Insulating tray of a wall-mounted 1000 A battery busbar module. Datum: middle of the back; x right, y up, z off the wall; mm.

- Bars: undersides at z 22, sloping down from x 27 (upper) and x 21.5 (lower) to z 14 right of x 45. In plan they fill y 33 to 63 and -55 to -25; the upper two leave x -33.5 to 10.5 free and have legs 23 wide down to y 5.5 on both sides of that gap. Screws 3.5x19 through 8 mm bars at (-55,55), (21.5,55), (-55,-31), (-42.5,-48), (9,-51); the first takes 4.3 N·m of bending.
- Bolt heads, held from turning: M8 (14 N·m) below z 22 at (-43,17.5), (18.5,17.5), below z 14 at (55,48), (55,-40); M6 below z 22 at (-38.5,39.5), (15.5,39.5).
- Soft collars, necks 34x11, at both sides, y 48 and -40, z 26; grooves |x| 70 to 73.25.
- Board underside z 9; 3x8 screws at (±31,2), (-15,-48), (30,-46).
- Socket noses 15.6x11.6 facing down at x -28.2 and -9.4, z 17.8.
- Cover: M4 threads at (±63.5,0), z 43.
- Wall screws driven from the front, bars fitted.
- Copper at 120 °C; cooling air needed, no finger access once the cover is on.
- Within 153 wide, 185 high.
- 10,000 a year.

Copper at 120 °C rules out ABS, so the tray is flame-retardant glass-filled PBT. At 10,000 a year it is injection moulded, drawn along z, with one slide for the lower wall's 16 vents and two socket windows. The vents are 5.6 mm wide, so no finger passes.

The deck is raised to z 6.5 and hollow behind, which keeps floors and side walls at 2.5 mm. Hollow pedestals carry hexagonal pockets, 13.3 mm across for M8 with a wall of about 3 mm. Each corner of a head presses its flat about 3.5 mm off the middle, so 14 N·m makes about 670 N per corner if the head finds no grip on its bar; that needs a test at full torque. Bar bosses are 7.8 mm across and cored from the back; 4.3 N·m puts roughly 100 MPa on the foot of the first, so that needs a test.

The side walls are notched 34.5 mm wide and open at the front, so collars drop in with their bars. Two holes and two crossed slots for the wall screws lie outside the bars' outline. The cover posts have holes for heat-set brass inserts.

CAD program (build123d, mm):

```python
"""Base. Axes as in the brief; the comments take it lying on its back, so up and top mean +z, off the wall."""

from math import radians, tan
from build123d import *

BAR_T = 8
BAR_Z = 22
PAD_Z = BAR_Z - BAR_T
PLUS_Y, MINUS_Y = 48, -40
LINK_X = 55
GAP_X = -11.5
FUSE_X, FUSE_Y, FUSE_PITCH = -12.25, 17.5, 61.5  # strip holder 61, studs M8: takes fuses made for 61 and for 62
TAP_Y, TAP_PITCH = 39.5, 54  # studs M6 for the supply lead and the fuse sense lead
PLUS_LINK, MINUS_LINK = (LINK_X, PLUS_Y), (LINK_X, MINUS_Y)
FUSE_IN, FUSE_OUT = [(FUSE_X + s * FUSE_PITCH / 2, FUSE_Y) for s in (-1, 1)]
TAP_IN, TAP_OUT = [(GAP_X + s * TAP_PITCH / 2, TAP_Y) for s in (-1, 1)]
PLUS_IN_SCREWS, PLUS_OUT_SCREWS = [(-55, 55)], [(21.5, 55)]
SHUNT_IN_SCREWS, SHUNT_OUT_SCREWS = [(-55, -31), (-42.5, -48)], [(9, -51)]
BAR_SCREWS = PLUS_IN_SCREWS + PLUS_OUT_SCREWS + SHUNT_IN_SCREWS + SHUNT_OUT_SCREWS
HEX = {8: 13, 6: 10}
HEAD_H = {8: 5.3, 6: 4}
BAR_SCREW = (3.5, 19, 6.6, 2.9)
INSERT_L = 8
INSERT_PROUD = 0.5
INSERT_HOLE = 5.7  # as moulded, at its mouth: the knurls melt 0.6 to 0.75 into it
M8_STUDS = [(*FUSE_IN, BAR_Z), (*FUSE_OUT, BAR_Z), (*PLUS_LINK, PAD_Z), (*MINUS_LINK, PAD_Z)]
M6_STUDS = [(*TAP_IN, BAR_Z), (*TAP_OUT, BAR_Z)]
WALL, RIB, DRAFT, WALL_DRAFT = 2.5, 1.8, 0.6, 2
DECK, RIM, LIP_H, LIP_W, LIP_ENDS = 6.5, 26, 2, 1.2, (-67.5, 72.5)
UNDER = DECK - WALL
SIDE, FRONT, BACK, SIDE_END = 73, -75, 73.5, 74.5
INSIDE, SKIRT_BACK = SIDE - WALL, 70
CORNER = [(50, FRONT), (51.5, -80.5), (56, -80.5), (76, -70), (76, -64.5), (SIDE, -64.5)]
CORNER_R = 1.5
CORNER_ROOM = [(49, -74), (49, -72), (53, -72), (53.5, -78), (55.5, -78), (INSIDE, -70)]
EAR, EAR_H = [(SIDE, SIDE_END), (53, 85), (53, BACK)], 9
EAR_ROOM = [(INSIDE, 73), (55.5, 81), (55.5, 71), (52, 71), (52, 90)]
BACK_ROOM = [(53.5, -72), (55, -77), (73, -68.5), (73, -67), (69.5, -67), (69.5, 72.5), (56.5, 79.5), (56.5, SKIRT_BACK)]
BACK_RIB_Y = -15
GUIDE_X, GUIDES = 67.5, [(-72, -61), (68.5, 75)]
NOTCH_W, NOTCH_Z = 34.5, 20.5
CHANNEL_W, CHANNEL_END = 32, 15
EJECTOR_PADS, EJECTOR_D = [(13.5, 66), (-31, 28), (5, 10)], 6
VENT_WALL_W, VENT_WALL_H, VENT_WALL_T, VENT_FACE = 101, 46.5, 3.4, -76
VENTS, VENT_PITCH, VENT_W, VENT_H, VENT_ROWS, VENT_EDGE = 10, 9.4, 5.6, 16, (16.5, 35), 0.8
WINDOW_X, WINDOW_W, WINDOW_H, WINDOW_Z = [-3 * VENT_PITCH, -VENT_PITCH], 16.6, 12.6, 17.8
POST_X, POST_D, POST_H, POST_RECESS = 63.5, 11.6, 43, 8
FENCE_END, FENCE_H, FENCE_T, FENCE_SLOTS, FENCE_SLOT_W, FENCE_SLOT_Z = 38, 40, 2.4, (42.5, 53), 2.8, 32
FORK_AT, FORK_ANGLE, FORK_W, FORK_H, FORK_SLOT_W = (62.5, -73.2), 28, 9, 37.5, 3.8
GUSSET_H, GUSSET_ANGLE = 29, 125
WALL_HOLES, WALL_HOLE_D = [(GAP_X, 62), (40.5, 22)], 6.5
WALL_SLOT, WALL_SLOT_AT, WALL_SLOT_PITCH, WELL_RIM = (11, 5), (-45, -62), 85.5, 3
POCKET_PLAY, PEDESTAL_WALL = 0.15, {8: 3.2, 6: 2.2}
SPRUE_AT, SPRUE_D = (GAP_X, 3), 4.4
BAR_BOSS_D, BAR_PILOT, BOARD_BOSS_D, BOARD_PILOT = 7.8, 3, 6.6, 2.5
BOARD_Z = 9
BOARD_SCREWS = [(31, 2), (-31, 2), (-15, -48), (30, -46)]
BOARD_RESTS = [(-46, -23.5), (52, -24.5), (-19, -63.5), (-9.5, 3.5), (5.5, 3.5)]
UP = (Align.CENTER, Align.CENTER, Align.MIN)
DOWN = (Align.CENTER, Align.CENTER, Align.MAX)


def level(z):
    return Plane.XY.offset(z)


def both_sides(half):
    """An outline from its right half."""
    return [*half, *[(-x, y) for x, y in reversed(half)]]


def sunk(outline, top, bottom, draft, rounded=()):
    """A prism that has the outline at its top and narrows downward."""
    with BuildPart(mode=Mode.PRIVATE) as prism:
        with BuildSketch() as plan:
            Polygon(*outline, align=None)
            for corner in rounded:
                fillet(plan.vertices().sort_by_distance(corner)[0], CORNER_R)
        extrude(amount=top - bottom, taper=draft)
        mirror(about=level(top / 2), mode=Mode.REPLACE)
    return prism.part


def tray_body():
    return sunk(both_sides(CORNER + EAR), RIM, 0, WALL_DRAFT, rounded=both_sides(CORNER[1:4]))


def vent_wall():
    with BuildPart(mode=Mode.PRIVATE) as wall:
        with BuildSketch(), Locations((0, VENT_FACE + VENT_WALL_T / 2)):
            Rectangle(VENT_WALL_W, VENT_WALL_T)
        extrude(amount=VENT_WALL_H, taper=DRAFT)
        fillet(wall.edges().group_by(Axis.Z)[-1].filter_by(Axis.Y), 3)
        fillet(wall.edges().group_by(Axis.Z)[-1].sort_by(Axis.Y)[0], VENT_EDGE)
    return wall.part


def wall_fixings(z, margin):
    """The two holes and two crossed slots for the wall screws, widened all round by margin."""
    with BuildSketch(level(z), mode=Mode.PRIVATE) as fixings:
        with Locations(*WALL_HOLES):
            Circle(WALL_HOLE_D / 2 + margin)
        for shift, turn in ((0, 90), (WALL_SLOT_PITCH, 0)):
            with Locations(Pos(shift) * Pos(WALL_SLOT_AT)):
                SlotOverall(WALL_SLOT[0] + 2 * margin, WALL_SLOT[1] + 2 * margin, rotation=turn)
    return fixings.sketch


def cored(places, z, depth, d):
    """Drafted blind holes, d across at their mouths on level z; a negative depth goes down."""
    with BuildSketch(level(z)) as mouths, Locations(*places):
        Circle(d / 2)
    extrude(mouths.sketch, depth, taper=DRAFT, mode=Mode.SUBTRACT)


def gusset(foot, tip):
    """A sloping rib along x that stands on the deck."""
    with BuildPart(mode=Mode.PRIVATE) as rib:
        for z, reach, thickness in ((DECK, foot, RIB), (GUSSET_H, tip, RIB - 0.6)):
            with BuildSketch(level(z)):
                Rectangle(reach, thickness, align=(Align.MIN, Align.CENTER))
        loft(ruled=True)
    return rib.part


def open_slot(plane, width, radius, reach):
    """A drafted slot with round corners, from the plane's origin up through the top of a wall."""
    with BuildSketch(plane) as slot:
        Polygon(*both_sides([(width / 2, 0), (width / 2 + 0.3, 9)]), align=None)
        fillet(slot.vertices().group_by(Axis.Y)[0], radius)
    extrude(slot.sketch, reach, both=True, mode=Mode.SUBTRACT)


def side_fittings():
    """What stands along the right wall: cover post, lead fence, cable fork, guide ribs and the rim's lip."""
    with BuildPart(mode=Mode.PRIVATE) as side:
        with BuildSketch(level(DECK)), Locations((POST_X, 0)):
            Circle(POST_D / 2)
        extrude(amount=POST_H - DECK, taper=DRAFT)
        with BuildSketch(level(DECK)), Locations(((FENCE_END + POST_X) / 2, 0)):
            Rectangle(POST_X - FENCE_END, FENCE_T)
        extrude(amount=FENCE_H - DECK, taper=DRAFT)
        for x in FENCE_SLOTS:
            open_slot(Plane.XZ.shift_origin((x, 0, FENCE_SLOT_Z)), FENCE_SLOT_W, 1.3, 2)
        with BuildSketch(level(DECK)), Locations(FORK_AT):
            Rectangle(FORK_W, FENCE_T, rotation=FORK_ANGLE)
        extrude(amount=FORK_H - DECK, taper=DRAFT)
        open_slot(Plane(Pos(*FORK_AT, FENCE_SLOT_Z) * Rot(Z=FORK_ANGLE) * Rot(X=90)), FORK_SLOT_W, 1.8, 2)
        for way in (-1, 1):
            add(gusset(5, 0.8).moved(Location((FENCE_END + 1.4, 0, 0), way * 90)))
            add(gusset(POST_D / 2 + 1.7, POST_D / 2 - 0.6).moved(Location((POST_X, 0, 0), way * GUSSET_ANGLE)))
        with BuildSketch(level(DECK)):
            for start, end in GUIDES:
                with Locations((GUIDE_X, (start + end) / 2)):
                    Rectangle(RIB, end - start)
            with Locations((INSIDE - 2, 0)):  # ties the post to the wall
                Rectangle(5, 5)
        extrude(amount=RIM - DECK, taper=DRAFT)
        with BuildSketch(level(RIM)), Locations((INSIDE, LIP_ENDS[0])):
            Rectangle(LIP_W, LIP_ENDS[1] - LIP_ENDS[0], align=Align.MIN)
        extrude(amount=LIP_H, taper=WALL_DRAFT)
    return side.part


with BuildPart() as base:
    # Tray with a raised deck, open at the +y end between two low ears
    add(tray_body())
    add(sunk(both_sides(CORNER_ROOM + EAR_ROOM), RIM, DECK, WALL_DRAFT), mode=Mode.SUBTRACT)
    fillet(base.edges().filter_by_position(Axis.Z, DECK - 0.1, DECK + 0.1).sort_by(SortBy.LENGTH)[-2:], 1)
    above_ears = [(GUIDE_X, SKIRT_BACK - 1), (GUIDE_X, SIDE_END), (80, SIDE_END), (80, 90)]
    add(sunk(both_sides(above_ears), RIM, EAR_H, WALL_DRAFT), mode=Mode.SUBTRACT)
    with BuildSketch():
        Polygon(*both_sides(BACK_ROOM), align=None)
        with Locations((GAP_X, CHANNEL_END - WALL)):
            Rectangle(CHANNEL_W + 2 * WALL, BACK, align=(Align.CENTER, Align.MIN), mode=Mode.SUBTRACT)
        with Locations((0, BACK_RIB_Y)):
            Rectangle(2 * SIDE, RIB, mode=Mode.SUBTRACT)
    extrude(amount=UNDER, taper=WALL_DRAFT, mode=Mode.SUBTRACT)
    cored(EJECTOR_PADS, DECK, -0.3, EJECTOR_D)

    # Sunken channel between the positive bars
    x0, x1 = GAP_X - CHANNEL_W / 2, GAP_X + CHANNEL_W / 2
    add(sunk([(x0, CHANNEL_END), (x1, CHANNEL_END), (x1, 80), (x0, 80)], DECK, UNDER, 15), mode=Mode.SUBTRACT)
    with BuildSketch(), Locations((x0, CHANNEL_END)):
        Rectangle(CHANNEL_W, SKIRT_BACK - CHANNEL_END, align=Align.MIN)
    extrude(amount=UNDER - WALL, taper=WALL_DRAFT, mode=Mode.SUBTRACT)

    # Vent wall: two rows of slots, four of which give way to the network windows
    add(vent_wall())
    columns = [(k - (VENTS - 1) / 2) * VENT_PITCH for k in range(VENTS)]
    vents = [(x, VENT_ROWS[1]) for x in columns] + [(x, VENT_ROWS[0]) for x in columns[:1] + columns[5:]]
    face = Plane((0, VENT_FACE, 0), x_dir=(1, 0, 0), z_dir=(0, -1, tan(radians(DRAFT))))
    with BuildSketch(face), Locations(*vents):
        SlotOverall(VENT_H, VENT_W, rotation=90)
    extrude(amount=-VENT_WALL_T, taper=WALL_DRAFT, mode=Mode.SUBTRACT)
    outside = base.faces().filter_by(face).sort_by(SortBy.AREA)[-1]
    chamfer([edge for mouth in outside.inner_wires() for edge in mouth.edges()], VENT_EDGE)
    with BuildSketch(face), Locations(*[(x, WINDOW_Z) for x in WINDOW_X]):
        Rectangle(WINDOW_W, WINDOW_H)
    extrude(amount=-VENT_WALL_T, taper=1, mode=Mode.SUBTRACT)

    # Side walls, notched for this module's collars and its neighbour's
    fittings = side_fittings()
    add(fittings)
    mirror(fittings, Plane.YZ)
    for x in (-SIDE, SIDE):
        for y in (PLUS_Y, MINUS_Y):
            open_slot(Plane.YZ.offset(x).shift_origin((x, y, NOTCH_Z)), NOTCH_W, 2, WALL + 1)
    posts = [(-POST_X, 0), (POST_X, 0)]
    cored(posts, POST_H, -INSERT_PROUD, POST_RECESS)
    cored(posts, POST_H, -INSERT_L - 1, INSERT_HOLE)
    cored(posts, POST_H, RIM + 2 - POST_H, 4.8)  # room for the cover screw's tip
    cored(posts, UNDER, RIM - UNDER - 0.5, POST_D - 2 * WALL)

    # Hollow pedestals; their hexagon pockets, which keep the bolts from turning
    for d, studs in ((8, M8_STUDS), (6, M6_STUDS)):
        pocket = HEX[d] / 2 + POCKET_PLAY
        for x, y, top in studs:
            floor = top - HEAD_H[d] - 2 * POCKET_PLAY
            with BuildSketch(level(DECK)) as foot, Locations((x, y)):
                RegularPolygon(pocket + PEDESTAL_WALL[d], 6, major_radius=False)
                fillet(foot.vertices(), 4)
            extrude(amount=top - DECK, taper=DRAFT)
            for z0, z1, taper in ((floor, top, -DRAFT), (UNDER, floor - WALL, DRAFT)):
                with BuildSketch(level(z0)), Locations((x, y)):
                    RegularPolygon(pocket, 6, major_radius=False)
                extrude(amount=z1 - z0, taper=taper, mode=Mode.SUBTRACT)

    # Bosses for the bars, cored from the back
    with BuildSketch(level(DECK)), Locations(*BAR_SCREWS):
        Circle(BAR_BOSS_D / 2)
    extrude(amount=BAR_Z - DECK, taper=DRAFT)
    cored(BAR_SCREWS, BAR_Z, BAR_T - BAR_SCREW[1] - 1, BAR_PILOT)
    cored(BAR_SCREWS, UNDER, 4, BAR_BOSS_D / 2)

    # Bosses for the board, and rests under its sockets and its screw terminal
    with Locations(*[(*at, DECK) for at in BOARD_SCREWS]):
        Cone(BOARD_BOSS_D / 2 + 0.1, BOARD_BOSS_D / 2, BOARD_Z - DECK, align=UP)
        Cone(BOARD_BOSS_D / 2 - 0.1, BOARD_BOSS_D / 2 + 0.1, DECK, align=DOWN)
    cored(BOARD_SCREWS, BOARD_Z, -7, BOARD_PILOT)
    with Locations(*[(*at, DECK) for at in BOARD_RESTS]):
        Cone(1.3, 1.2, BOARD_Z - DECK, align=UP)

    # Wells for the wall screws
    extrude(wall_fixings(0, WELL_RIM + WALL), UNDER, taper=-WALL_DRAFT)
    extrude(wall_fixings(WALL, WELL_RIM), DECK - WALL, taper=-WALL_DRAFT, mode=Mode.SUBTRACT)
    extrude(wall_fixings(0, 0), WALL, taper=-WALL_DRAFT, mode=Mode.SUBTRACT)

    # Stub of the sprue in the hollow back
    with BuildSketch(), Locations(SPRUE_AT):
        Circle(SPRUE_D / 2)
    extrude(amount=UNDER, taper=-WALL_DRAFT)

result = base.part
```
